- Links a cabinet door to the panel below it, to brake the door and stop it at 120°.
- Datum: the pivot on the panel. The door's pin is always 255.1 from it.
- Pivot: an upright 8 mm journal on which the stay turns, resting on a 4 mm spacer.
- Door end: an 8 mm pin stands on the stay, fixed by an M4 screw from below. A wave washer of 16 mm and a nylon shoe of 18 mm, together 4 high, sit round it and rub on the door.
- The gap between panel and door is 11 mm.
- Load at the stop: 306 N of pull, acting on the pin 6.5 above the stay's upper face.
- The edge is visible, and the faces rub at every opening.
- Yearly quantity: 100.

Spacer, washer and shoe take 8 of the 11 mm, so the stay is 3 mm thick. Its width of 18 matches the shoe, and the ends are round so that they swing without a corner.

The pull acts 8 mm above the stay's middle and bends it at the M4 hole. There 13.5 mm of width remains: 306 × 8/(13.5 × 3²/6) = 121 MPa, and the direct pull adds 8. At the pivot hole the direct pull is 306/(9.7 × 3) = 10.5 MPa. Stainless 304 takes this, and it needs no paint, which would wear off under the washer.

The pivot hole is 8.3, for a free turn on the journal. The other is 4.5, as the pin is clamped there. The piece is laser-cut flat and tumbled, because hands can reach its edges.

The model, in CadQuery:

```python
"""Stay."""

import math

import cadquery as cq

M4_CLEAR = 4.5
STAY_AT, STAY_PIN_AT, STAY_W, STAY_T = (-80, 38), (175, 30), 18, 3  # its pivot on the panel, its pin in the door's slot
STAY_PIN_D = 8
STAY_LENGTH = math.dist(STAY_AT, STAY_PIN_AT)

result = (
    cq.Workplane("XY")
    .center(STAY_LENGTH / 2, 0)
    .slot2D(STAY_LENGTH + STAY_W, STAY_W)
    .extrude(STAY_T)
    .cut(cq.Workplane("XY").circle((STAY_PIN_D + 0.3) / 2).extrude(STAY_T))
    .cut(cq.Workplane("XY").center(STAY_LENGTH, 0).circle(M4_CLEAR / 2).extrude(STAY_T))
)
```
